In a lockstitch head this part carries the toothed feed dog and moves it in a small loop, 83 times a second. Coordinates start at the needle hole in the bed's face: x along the seam, y to the back, z up.

- Dog: a 2.9 mm plate from x = -12 to 10, its underside at z = -5.7. It reaches forward to y = -8.5. Two countersunk M3 screws hold it, at x = -6 and 4, y = 29.5.
- Left drive: a 5 mm pin along y at x = -45, z = -11, from y = 19 to 51. It is fixed in a lever that fills y = 36.2 to 45.7.
- Right drive: a link on a 5 mm shoulder screw, M4 thread, at x = 20, z = -11, behind the part from y = 36.
- The hook's hub, 16 mm across on an axis at z = -22.1, ends at y = 22. Its 8 mm shaft runs on to the back, under the part.
- Room: x = -58 to 34, up to y = 52.
- Stitch up to 5 mm, lift about 2 mm. The heights given here are those with the dog at its highest. The dog must stay level across the seam.
- Oil mist and lint. 40 a year.

The dog hangs forward of its drive, so what matters is how far the bar can tilt on its pin. I make the heel a fork that straddles the lever and uses the pin's full 32 mm. With 0.03 mm of play it tilts about half as much as a 17 mm bearing in front of the lever would. The fork has 0.2 mm of side play on each face of the lever.

It is cut by laser from 9.5 mm C45 plate, so fork and outline cost no milling. The pin's bore is reamed through both tines in line, and the part is blackened.

Between heel and toe the bar is 13 mm wide, from y = 23 to 36. That keeps it 1 mm behind the hook's hub, which it would otherwise touch from above. The toe is tapped M4 for the link's screw, and two M3 threads in the top hold the dog.

The model, in build123d:

```python
"""Feed bar. x and y start at the needle hole; z = 0 is the bar's underside, 15.23 below the bed's face."""

from build123d import *

BACK = (0, 1, 0)
FRONT = (0, -1, 0)
DOWN = (0, 0, -1)
LEAD_IN = 0.4
PLATE_10 = 9.53
ROCK_X = 45
ROCK_Z = -36
ROCK_R = 25
FEED_BAR_Y, FEED_BAR_L, FEED_BAR_TOP, FORK_Y, FORK_PLAY = (23, 36), 2 * ROCK_X - ROCK_R, -5.7, (19, 51), 0.2
DOG_SCREWS = [(x, sum(FEED_BAR_Y) / 2) for x in (-6, 4)]


def boss(d, height, way, *points, mode=Mode.ADD):
    with Locations(*[Plane(origin=point, z_dir=way) for point in points]):
        Cylinder(d / 2, height, align=(Align.CENTER, Align.CENTER, Align.MIN), mode=mode)


def drill(d, depth, way, *points, sink=0):
    boss(d, depth, way, *points, mode=Mode.SUBTRACT)
    if sink:
        with Locations(*[Plane(origin=point, z_dir=way) for point in points]):
            Cone(sink / 2, d / 2, (sink - d) / 2, align=(Align.CENTER, Align.CENTER, Align.MIN), mode=Mode.SUBTRACT)


def ream(d, depth, way, *points):
    drill(d, depth, way, *points, sink=d + 2 * LEAD_IN)


def profile(points, plane=Plane.XY):
    """A polygon; a third number rounds that corner."""
    with BuildSketch(plane) as sketch:
        Polygon(*[point[:2] for point in points], align=None)
        for point in points:
            if point[2:]:
                fillet(sketch.vertices().sort_by_distance(point[:2])[0], point[2])
    return sketch.sketch


def slab(points, thickness, plane=Plane.XY, mode=Mode.ADD):
    extrude(profile(points, plane), amount=thickness, dir=plane.z_dir, mode=mode)


def level(points, z):
    return [(x, y, z) for x, y in points]


(front, back), (first, last), t = FEED_BAR_Y, FORK_Y, PLATE_10
heel, toe, tine, pins = -ROCK_X, FEED_BAR_L - ROCK_X, back + t + 2 * FORK_PLAY, ROCK_Z + ROCK_R - FEED_BAR_TOP + t
with BuildPart() as part:
    slab([(heel - 6, first), (heel + 18, first, 5), (heel + 26, front, 5), (toe + 6, front), (toe + 6, back), (heel + 19, back, 3), (heel + 19, last, 3), (heel - 6, last),
          (heel - 6, tine), (heel + 10, tine, 1), (heel + 10, back, 1), (heel - 6, back)], t)
    ream(5.03, last - first, BACK, (heel, first, pins))
    drill(4, back - front, FRONT, (toe, back, pins))
    drill(3, t, DOWN, *level(DOG_SCREWS, t))

result = part.part
```
